- Job: on a robot's turning turret, keep the upper run of a cable chain on its circle and away from a fixed stop lug above it.
- Datum: the turret hub's flat underside and its vertical axis. Depths are measured down from it.
- Chain: radius 98.5 to 139.5 mm, depth 37 to 69 mm.
- Free sector: −16° to −190°.
- Fixing points: M5 threads in 15 mm ribs, level with the datum, at radius 109 mm and −30°, −92° and −154°.
- Fixed neighbours that it sweeps past at ±165°: reducer flange, radius 94.5 mm, depth 25 to 50; pedestal, radius 96 mm, from depth 50 down; stop lug, from radius 120 mm outwards, down to depth 29; drum wall, radius 146 mm.
- A stop post turns with it at 180°, radius 124 mm, and ends at depth 26.
- Load: a few newtons from the chain. 400 a year.

The chain needs guiding from above and from both sides, so the part is a curved channel, open downwards, on three posts. I mould it in PA6, which is tough and gives channel and posts in one piece. The chain is of glass-filled PA6, and polyamide on polyamide is a poor sliding pair. But the upper run turns with the turret and lies still in the channel: its links rub only where the chain's bend lifts them in or lowers them out, and under a few newtons that wears little.

The 2.5 mm roof lies 1 mm above the chain and 4.5 mm below the stop lug. The lips reach 10 mm down the chain's sides and end 3 mm above the pedestal. Space is tightest inside: between chain and reducer flange there are only 4 mm. The inner lip is therefore about 2 mm thick, with 0.5 mm to the chain and at least 1.2 mm to the flange.

The posts stay 3 mm inside the lug's path. They are hollow from below, so an M5 head fits in and the walls stay thin. All walls draw along the turret's axis with draft, so two mould halves suffice, without slides.

The model, in CadQuery:

```python
"""Chain trough. z points up from the underside of the robot's base; the hub's underside, from which depths are measured, is at z = 200."""

import math
import cadquery as cq

DRAFT = 1.2
CLEAR = {3: 3.4, 4: 4.5, 5: 5.5, 6: 6.6, 8: 9, 10: 11, 12: 13.5, 16: 18}
CYCLOID_FACE = 55
CARRIER_PILOT = 5
CHAIN_R = 119
CHAIN_BEND = 52
CHAIN_SIZE = (41, 32)
TRACK_THICK = 4
GUIDE_WALL = 2.5
GUIDE_PLAY = 1
TROUGH_ANGLES = (-186, -18)
TROUGH_LIP = 10
HANGER_R = 109
HANGER_D = 15
HANGER_BORE = 10
HANGER_GRIP = 3
TROUGH_HANGERS = (-154, -92, -30)
RING_FLOOR = 23
PEDESTAL_TOP = 150


def polar(r, angle):
    return r * math.cos(math.radians(angle)), r * math.sin(math.radians(angle))


def lean(height, angle=DRAFT):
    """How far a drafted wall leans over this height."""
    return height * math.tan(math.radians(angle))


CHAIN_LOW = RING_FLOOR + TRACK_THICK + CHAIN_SIZE[1] / 2
CHAIN_HIGH = CHAIN_LOW + 2 * CHAIN_BEND
TURRET_CLAMP_FOOT = CHAIN_HIGH + CHAIN_SIZE[1] / 2
CHAIN_SIDES = (CHAIN_R - CHAIN_SIZE[0] / 2, CHAIN_R + CHAIN_SIZE[0] / 2)
HUB_FACE = PEDESTAL_TOP + CYCLOID_FACE
HANGER_TOP = HUB_FACE - CARRIER_PILOT
ROOF_Z = TURRET_CLAMP_FOOT + GUIDE_PLAY
GUIDE_R = CHAIN_SIDES[1] + GUIDE_PLAY + GUIDE_WALL
HANGER_SEAT = HANGER_TOP - HANGER_GRIP
ROOF_TOP = ROOF_Z + GUIDE_WALL
LIP_Z = TURRET_CLAMP_FOOT - TROUGH_LIP


def trough_section():
    """Its section, as (radius, height), with rounded corners at the roof."""
    inner, outer, slope = CHAIN_SIDES[0] - GUIDE_PLAY / 2, GUIDE_R - GUIDE_WALL, 0.5
    corners = [
        (inner - 2 - lean(ROOF_TOP - LIP_Z), LIP_Z),
        (inner - slope, LIP_Z),
        (inner, ROOF_Z),
        (outer, ROOF_Z),
        (outer + slope, LIP_Z),
        (GUIDE_R + lean(ROOF_TOP - LIP_Z), LIP_Z),
        (GUIDE_R, ROOF_TOP),
        (inner - 2, ROOF_TOP),
    ]
    section = cq.Sketch().polygon([*corners, corners[0]])
    for (x, y), r in zip(corners[2:4] + corners[6:], (0.8, 0.8, 2.5, 2)):
        section = section.reset().vertices(cq.NearestToPointSelector((x, y, 0))).fillet(r)
    return section.reset()


def sector(section, start, end):
    """Revolves a section about z between two angles, and drafts both ends."""
    body = (
        cq.Workplane("XZ")
        .placeSketch(section)
        .revolve(end - start, (0, 0, 0), (0, 1, 0))
        .rotate((0, 0, 0), (0, 0, 1), start)
    )
    for angle, way in ((start, start - 90), (end, end + 90)):
        plane = cq.Plane(
            origin=(0, 0, LIP_Z - 1),
            xDir=(*polar(1, angle), 0),
            normal=(*polar(1, way), lean(1)),
        )
        body = body.cut(cq.Workplane(plane).rect(400, 400).extrude(20))
    return body


def hangers(body, angles, foot):
    """Hollow posts up to the turret's ribs, with their screws' seats at the top."""
    r, room = HANGER_D / 2 - 0.3, HANGER_BORE / 2
    spots = cq.Workplane("XY", origin=(0, 0, foot)).pushPoints([polar(HANGER_R, angle) for angle in angles])
    height, depth = HANGER_TOP - foot, HANGER_SEAT - foot
    posts = spots.circle(r + lean(height)).extrude(height, taper=DRAFT)
    bores = spots.circle(room + lean(depth)).extrude(depth, taper=DRAFT)
    holes = spots.circle(CLEAR[5] / 2).extrude(height)
    return body.union(posts).cut(bores).cut(holes)


def make_chain_trough():
    """Its lips keep the chain's upper run on its circle, and its roof keeps the run from the stop lug."""
    trough = sector(trough_section(), *TROUGH_ANGLES)
    return hangers(trough, TROUGH_HANGERS, ROOF_Z)


result = make_chain_trough()
```
